- The sprung part of a robot wrist's six-axis force sensor: it strains measurably at 200 N and 7 N m, and survives 23 N m of twist. 400 a year.
- Datum: axis and arm-side joint face; z toward the tool; angles anticlockwise, seen from the arm.
- Arm side, z 0: Ø57 flange with a spigot of Ø43.96, 1 high; M2.5 threads on Ø49.5 every 60° from 0°, a Ø2 dowel at 30°.
- Tool housing: face at z 19.9, with a Ø22.04 recess 1 deep; M3 screws on Ø16 at 45, 135, 225 and 315°, Ø3 dowels at 0 and 90°. It may touch only in that recess; a soft seal closes the rest.
- Amplifier board: Ø43, z 6.5 to 7.5, on 5 mm posts with M2 studs on Ø38 at 45, 135, 225 and 315°.
- Sixteen strain gauges, 2.5 x 2.2, wired to that board.
- Cables pass the middle, Ø7.5.

Six loads have to show as separate strains, so I join a hub to an outer ring by four beams in a cross, with room for a gauge on each of their four faces. I turn the body from 7075, which is strong for its stiffness, and mill the windows from the tool's side. One piece has no joints that could creep.

The beams are 2.5 wide and 6 high. Each ends on a leaf 0.7 thick, left by a slot 15 long behind it. The leaf gives way along the beam, so the beam facing a side load doesn't take it all and the crosswise ones bend. At 23 N m I estimate 420 MPa, close to what 7075 bears, and that is to be tested.

The hub stands 2.4 mm beyond the ring, so only the hub meets the housing. Its four M3 screws hold about 14 N m by friction; two dowels carry the rest. Four lugs between the beams carry the amplifier, on the ring's unstrained side.

CAD program (CadQuery, mm):

```python
"""Sensor body. A hub with four gauged beams, which end on flexures in the ring; four lugs of the ring carry the amplifier.
Here z runs toward the arm, and the arm-side joint face lies at z = -99.5."""

import math
import cadquery as cq


def sin(degrees):
    return math.sin(math.radians(degrees))


def cos(degrees):
    return math.cos(math.radians(degrees))


PRESS = 0.02
LEAD = 0.4  # lead-in chamfer
CLEARANCE = {2: 2.4, 2.5: 2.9, 3: 3.4, 4: 4.5, 5: 5.5, 6: 6.6}  # ISO 273
COUNTERBORE = {2: 4.2, 2.5: 5, 3: 6}
SMALL = 2  # thread of posts, plates and boards
DOWEL = 3
CLOCK_PIN, CLOCK_PIN_L = 2, 6  # a dowel that only sets which way round a part goes on
SPIGOT = 1
WRIST_D = 57
SENSOR_AT = -99.5
SENSOR_END = -118
TOOL_AT = -119.4
SENSOR_BORE, SENSOR_HUB, SENSOR_WAY, BEAM_W, BEAM_H, BEAM_ROOT = 44, 22, 8, 2.5, 6, 1.1
FLEXURE_AT, FLEXURE_T, FLEXURE_L, FLEXURE_SLOT = 18, 0.7, 15, 2.2  # a leaf across each beam's outer end gives way along the beam
SENSOR_RING, SENSOR_SCREWS = (2.5, 20, 49.5, 6), (3, 10, 16, 4)  # thread, length, circle, count
HUB_DOWEL_ANGLES = (0, 90)
AMPLIFIER_CIRCLE = 38
AMPLIFIER_LUG = 10


def on_circle(d, angles):
    return [(d / 2 * cos(a), d / 2 * sin(a)) for a in angles]


def spaced(count, first=0):
    return [first + 360 * k / count for k in range(count)]


def pattern(screws, between=False):
    """The places of a ring of screws, or those half way between them."""
    _, _, circle, count = screws
    return on_circle(circle, spaced(count, 180 / count * between))


def rod(places, d, z0, z1):
    return cq.Workplane("XY", origin=(0, 0, z0)).pushPoints(places).circle(d / 2).extrude(z1 - z0)


BEAM_TOP, HUB_FOOT, SENSOR_SCREW_SEAT = SENSOR_END + BEAM_H, TOOL_AT - SPIGOT, SENSOR_END + 3
AMPLIFIER_POSTS = on_circle(AMPLIFIER_CIRCLE, spaced(4, 45))
SENSOR_PIN, HUB_DOWELS = pattern(SENSOR_RING, True)[:1], on_circle(SENSOR_SCREWS[2], HUB_DOWEL_ANGLES)


def sensor_outline():
    """The half section as (radius, z) corners."""
    way, bore, hub, rim = SENSOR_WAY / 2, SENSOR_BORE / 2, SENSOR_HUB / 2, WRIST_D / 2
    return [
        (way, BEAM_TOP - LEAD), (way + LEAD, BEAM_TOP),
        (bore, BEAM_TOP),
        (bore, SENSOR_AT - LEAD), (bore + LEAD, SENSOR_AT),
        (rim - 0.3, SENSOR_AT), (rim, SENSOR_AT - 0.3),
        (rim, SENSOR_END + 0.3), (rim - 0.3, SENSOR_END),
        (hub, SENSOR_END),
        (hub, HUB_FOOT + 0.3), (hub - 0.3, HUB_FOOT),
        (way + LEAD, HUB_FOOT), (way, HUB_FOOT + LEAD),
    ]


def sensor_plane():
    return cq.Workplane("XY", origin=(0, 0, SENSOR_END))


def sensor_windows():
    return (
        sensor_plane()
        .rect(2 * FLEXURE_AT, 2 * FLEXURE_AT)
        .circle(SENSOR_HUB / 2 + 0.5)
        .extrude(BEAM_H)
        .cut(sensor_plane().rect(WRIST_D, BEAM_W).extrude(BEAM_H))
        .cut(sensor_plane().rect(BEAM_W, WRIST_D).extrude(BEAM_H))
        .cut(sensor_plane().polarArray(SENSOR_BORE / 2 - 0.5, 45, 360, 4).circle(AMPLIFIER_LUG / 2).extrude(BEAM_H))
        .edges("|Z")
        .fillet(BEAM_ROOT)
    )


def flexure_slots():
    return (
        sensor_plane()
        .polarArray(FLEXURE_AT + FLEXURE_T + FLEXURE_SLOT / 2, 0, 360, 4)
        .slot2D(FLEXURE_L, FLEXURE_SLOT, 90)
        .extrude(BEAM_H)
    )


result = (
    cq.Workplane("XZ")
    .polyline(sensor_outline())
    .close()
    .revolve(360, (0, 0, 0), (0, 1, 0))
    .cut(sensor_windows())
    .cut(flexure_slots())
    .cut(rod(pattern(SENSOR_RING), CLEARANCE[SENSOR_RING[0]], SENSOR_END, SENSOR_AT))
    .cut(rod(pattern(SENSOR_RING), COUNTERBORE[SENSOR_RING[0]], SENSOR_END, SENSOR_SCREW_SEAT))
    .cut(rod(pattern(SENSOR_SCREWS, True), SENSOR_SCREWS[0], HUB_FOOT, BEAM_TOP))
    .cut(rod(HUB_DOWELS, DOWEL - PRESS, HUB_FOOT, BEAM_TOP))
    .cut(rod(SENSOR_PIN, CLOCK_PIN, SENSOR_AT - CLOCK_PIN_L / 2, SENSOR_AT))  # H7 for the dowel's m6
    .cut(rod(AMPLIFIER_POSTS, SMALL, SENSOR_END, BEAM_TOP))
)
```
